- Two-blade propeller that lifts an electric aircraft near the ground, turning anticlockwise seen from above. It stands still in cruise.
- Datum: the motor hub's flange face and axis.
- Hub: flange of 196 mm, centring spigot of 119.8 mm, 15 mm high, six M8 threads on a 160 mm circle. A flat cap of 196 mm lies on top under the screw heads.
- 3.5 kN of lift at 1,600 rpm in the hover; at most 4.7 kN at 1,850 rpm, with about 610 N m.
- Room: 2.7 m across.
- It is moulded over a light foam core.
- Rain, grit, sun.
- Two of this hand on each aircraft, so 100 a year.

This propeller only ever works in the hover, so fixed pitch is enough and the two blades can be one piece through the hub. That removes every root joint. I choose 2.5 m across, since a larger disc needs less power for the same lift.

A skin of carbon fibre in epoxy, with most fibres running from tip to tip past the bore, is pressed over the foam and painted. It is about 3.5 mm thick on the blades, and the foam stops at radius 1,000, beyond which the blade is solid. Chord falls from 250 mm near the root to 40 mm at the tip, and pitch from 21° at radius 420 to 12°. The tips sweep back and stand about 140 mm above the root. Paint alone won't last on the leading edges, which meet rain and grit at up to 240 m/s: each has a bonded polyurethane erosion strip from radius 600 to the tip.

Foam would crush under the screws, so each passes through a solid boss of 28 mm. The 610 N m then puts 610/(6 × 0.08) = 1.3 kN on each of the six. The middle is 92 mm thick and flat on both faces, to seat on flange and cap. The foam's own bore is 136 mm, which lines the hole with 8 mm of solid skin. At 120 mm foam would lie bare in it, and only the skin's 2.5 mm edge would meet the spigot. I ask the core's designer for the same 136 mm.

The blades need the carbon. At 1,850 rpm the 1.7 kg of blade beyond radius 420 pulls outward with 50 kN, which is 29 MPa on the 1,740 mm² of skin there. It pulls 62 mm above that section, and so bends the blade down with 3.1 kN m, while the lift bends it up with only 1.2. On a section modulus of 11,000 mm³ the remaining 1.9 kN m adds 173 MPa if the blade keeps its shape. That makes about 200 MPa, and the laminate bears 600 or more. A bakelite skin, though lighter, would see about 170 and breaks at about 50. Where the skin meets the hub and the cap, in the bore too, its outermost ply is glass cloth, since both are aluminium and would corrode against bare carbon in the rain. The steel screws have sealant round their shanks for the same reason. Root strength at full speed is to be tested.

The part in build123d (millimetres):

```python
"""Right-hand lift propeller. The origin lies on the axis at the middle of its thickness, 46 above the hub's flange face; z points up."""

import math
from bisect import bisect
from collections import namedtuple
from functools import cache
from build123d import *

CREST = 0.4
BLADE_SKIN = 3.5  # carbon-fibre laminate, with glass cloth where it meets metal
BLADE_CAMBER, BLADE_EDGE, CORE_EDGE, CORE_NOSE = 0.55, 0.8, 4, 8
LIFT_BLADE = ((90, 230, 50, 0, 0, 0), (170, 240, 46, 3, 0, 0), (280, 250, 38, 15, 0, -4), (420, 242, 30, 21, 0, -16), (700, 205, 22, 19, 0, -52),
              (1000, 155, 14, 15, 0, -104), (1150, 122, 11, 13, 6, -130), (1215, 88, 8, 12, 26, -143), (1250, 40, 5, 12, 56, -150))
LIFT_CORE = (96, 1000)
LIFT_DOME = (172, 46)
LIFT_FLANGE, LIFT_PILOT, LIFT_PCD, LIFT_BOSS = 196, 120, 160, 28  # six bolts clamp a propeller to its hub, through solid bosses
LIFT_CORE_BORE = 136  # the foam's own bore, which leaves 8 of solid skin round the hub's spigot
Moulding = namedtuple("Moulding", "body room far")  # outer body, the room that the core forms, all that lies beyond the parting
PITCH = {3: 0.5, 4: 0.7, 5: 0.8, 6: 1.0, 8: 1.25, 10: 1.5, 12: 1.75, 16: 2.0, 20: 2.5}


def polar(r, degrees, about=(0, 0)):
    return about[0] + r * math.cos(math.radians(degrees)), about[1] + r * math.sin(math.radians(degrees))


def ring(d, count, start=0, about=(0, 0)):
    return [polar(d / 2, start + 360 * k / count, about) for k in range(count)]


def between(a, b, t):
    return a + (b - a) * t


def steps(a, b, count):
    return [between(a, b, k / (count - 1)) for k in range(count)]


def outline(points):
    """A polygon; a point's third number rounds its corner, and a list of points is a curve of arcs through them."""
    runs = []
    for before, p, after in zip((points[-1], *points), points, (*points[1:], points[0])):
        if isinstance(p, list):
            for a, b, c in zip(*([Vector(q) for q in p[k::2]] for k in range(3))):
                runs.append(Edge.make_three_point_arc(a, b, c) if (b - a).cross((c - a).normalized()).length > 0.02 else Edge.make_line(a, c))
        elif len(p) == 2:
            runs.append(Vector(p))
        else:
            at, a, b = Vector(p[:2]), before[-1] if isinstance(before, list) else before, after[0] if isinstance(after, list) else after
            u, v = (Vector(a[:2]) - at).normalized(), (Vector(b[:2]) - at).normalized()
            half = math.acos(u.dot(v)) / 2
            leg = p[2] / math.tan(half)
            runs.append(Edge.make_three_point_arc(at + u * leg, at + (u + v).normalized() * (p[2] / math.sin(half) - p[2]), at + v * leg))
    ends = [(r, r) if isinstance(r, Vector) else (r @ 0, r @ 1) for r in runs]
    edges = []
    for run, (_, a), (b, _) in zip(runs, ends, ends[1:] + ends[:1]):
        edges += [run] * isinstance(run, Edge) + ([Edge.make_line(a, b)] if (b - a).length > 1e-6 else [])
    face = Face(Wire(edges))
    return face if face.normal_at().Z > 0 else -face


def rod(d, start, end, plane=Plane.XY):
    return Solid.make_cylinder(d / 2, end - start, plane.offset(start))


def one(shape):
    """The solids of a boolean's result, as one shape."""
    solids = [s for part in (shape if isinstance(shape, list) else [shape]) for s in part.solids()]
    return solids[0] if len(solids) == 1 else Compound(solids)


def less(shape, *tools):
    for tool in tools:
        shape = one(shape.cut(tool))
    return shape


def plus(shape, *tools):
    for tool in tools:
        shape = one(shape.fuse(tool))
    return shape


def pilot_depth(hole):
    return hole.depth + 3 * PITCH[hole.d]


def drill(holes):
    """Cuts the holes in the part that is being built. Threads stand at their major diameter."""
    tools = []
    for h in holes:
        r, core = h.d / 2, (h.d - PITCH.get(h.d, 0)) / 2
        floor = [(r, h.depth), (0, h.depth)]
        if h.kind == "blind":
            floor = [(r, h.depth), (core, h.depth), (core, pilot_depth(h)), (0, pilot_depth(h) + 0.6 * core)]
        elif h.kind == "seat":
            floor = [(r, h.depth), (r - 0.1, h.depth), (r - 0.1, h.depth + 0.5), (0, h.depth + 0.5 + 0.6 * (r - 0.1))]
        tools.append(Plane(h.at, z_dir=h.along) * Solid.revolve(Plane.XZ * outline([(0, -3), (r, -3), *floor]), 360, Axis.Z))
    add(tools, mode=Mode.SUBTRACT)


def moulded(form, holes=()):
    with BuildPart() as part:
        add(form.body)
        add(form.room, mode=Mode.SUBTRACT)
        if form.far is not None:
            add(form.far, mode=Mode.SUBTRACT)
        if holes:
            drill(holes)
    return part.part


def fair(rows, keys=None):
    """A smooth curve through the rows that never overshoots them, as a function of their first column, or of keys."""
    keys = keys or [r[0] for r in rows]
    rates = [[(v - u) / (k1 - k0) for u, v in zip(a, b)] for a, b, k0, k1 in zip(rows, rows[1:], keys, keys[1:])]
    slopes = [rates[0], *([2 * p * q / (p + q) if p * q > 0 else 0 for p, q in zip(a, b)] for a, b in zip(rates, rates[1:])), rates[-1]]

    def row(key):
        k = min(max(bisect(keys, key) - 1, 0), len(rows) - 2)
        h = keys[k + 1] - keys[k]
        t = (key - keys[k]) / h
        return [(1 + 2 * t) * (1 - t) ** 2 * a + t * (1 - t) ** 2 * h * p + t * t * (3 - 2 * t) * b + t * t * (t - 1) * h * q
                for a, b, p, q in zip(rows[k], rows[k + 1], slopes[k], slopes[k + 1])]
    return row


def aerofoil(lead, trail, up, down, blunt, wall=0.0, nose=None, stop=1.0):
    """Points (chordwise, height) from the trailing edge over the top, round the nose and back; with a wall, those of the room inside."""
    crest, nose = between(lead, trail, CREST), wall if nose is None else nose
    sides = []
    for high in (up, down):
        side = [(crest - (crest - lead - nose) * math.cos(a), (high - wall) * math.sin(a)) for a in steps(0, math.pi / 2, 7)]
        sides.append(side + [(between(crest, trail, q), blunt + (high - blunt) * (1 - q ** 1.7) - wall) for q in steps(0, stop, 6)[1:]])
    return sides[0][::-1] + [(u, -v) for u, v in sides[1][1:]]


def closed(points):
    curve = Edge.make_spline([Vector(p) for p in points], parameters=list(range(len(points))))
    return Wire([*(curve.trim(a, b) for a, b in zip(points[::2], points[2::2])), Edge.make_line(points[-1], points[0])])


def faceted(sections):
    """A solid of flat facets through polygons that have equally many corners."""
    facets = [facet for a, b in zip(sections, sections[1:]) for k in range(len(a)) for facet in ((a[k - 1], a[k], b[k]), (a[k - 1], b[k], b[k - 1]))]
    return Solid(Shell([Face(Wire.make_polygon(facet)) for facet in (sections[0][::-1], *facets, sections[-1])]))


PROPELLER_BOLTS = ring(LIFT_PCD, 6)


def blade_stations(rows, span):
    """The rows within the span, and one more between each two."""
    radii = [r for a, b in zip(rows, rows[1:]) for r in (a[0], (a[0] + b[0]) / 2)]
    return list(map(fair(rows), (span[0], *(r for r in radii if span[0] + 5 < r < span[1] - 5), span[1])))


def blade_point(row, pitch_set, aft, high):
    r, chord, _, pitch, sweep, droop = row
    angle = math.radians(pitch - pitch_set)
    y = (CREST * chord - aft - sweep) * math.cos(angle)
    return r, y, y * math.tan(angle) + high - droop


def core_section(chord, thick):
    """The corners of a foam core, which ends bluntly fore and aft where it would get thin."""
    crest, start = CREST * chord, math.asin(CORE_EDGE / (thick - 2 * BLADE_SKIN))
    stop = (1 - (CORE_EDGE / 2 + BLADE_SKIN - BLADE_EDGE) / (thick / 2 - BLADE_EDGE)) ** (1 / 1.7)
    upper, lower = ([(crest - (crest - CORE_NOSE) * math.cos(a), (high - BLADE_SKIN) * math.sin(a)) for a in steps(start, math.pi / 2, 3)]
                    + [(between(crest, chord, q), BLADE_EDGE + (high - BLADE_EDGE) * (1 - q ** 1.7) - BLADE_SKIN) for q in (stop / 2, stop)]
                    for high in (thick * BLADE_CAMBER, thick * (1 - BLADE_CAMBER)))
    return upper[::-1] + [(u, -v) for u, v in lower]


@cache
def blade_body(rows, pitch_set, span=None):
    """The blade; with a span, its foam core."""
    sections = []
    for row in blade_stations(rows, span or (rows[0][0], rows[-1][0])):
        _, chord, thick, *_ = row
        points = core_section(chord, thick) if span else aerofoil(0, chord, thick * BLADE_CAMBER, thick * (1 - BLADE_CAMBER), BLADE_EDGE)
        sections.append([blade_point(row, pitch_set, *p) for p in points])
    return faceted(sections) if span else Solid.make_loft([closed(points) for points in sections], ruled=True)


@cache
def lift_propeller_body(core=False):
    blade, wall = blade_body(LIFT_BLADE, 0, LIFT_CORE if core else None), 2.5 * core
    r, high, flat = LIFT_DOME[0] - 2 * wall, LIFT_DOME[1] - wall, LIFT_FLANGE / 2
    rim = Edge.make_bezier((flat, -high), (r, -high), (r + 22, 0), (r, high), (flat, high))
    dome = Solid.revolve(Plane.XZ * outline([(0, -high), *(tuple(rim @ t)[:2] for t in steps(0, 1, 6 if core else 16)), (0, high)]), 360, Axis.Z)
    bosses = [rod(LIFT_BOSS if core else 8.5, -100, 100, Plane((x, y, 0))) for x, y in PROPELLER_BOLTS]
    return less(plus(Rot(0, 0, 90) * dome, blade, Rot(0, 0, 180) * blade), rod(LIFT_CORE_BORE if core else LIFT_PILOT, -100, 100), *bosses)


@cache
def make_lift_skin():
    return moulded(Moulding(lift_propeller_body(), lift_propeller_body(True), None))


result = make_lift_skin()  # the bonded erosion strips are not drawn
```
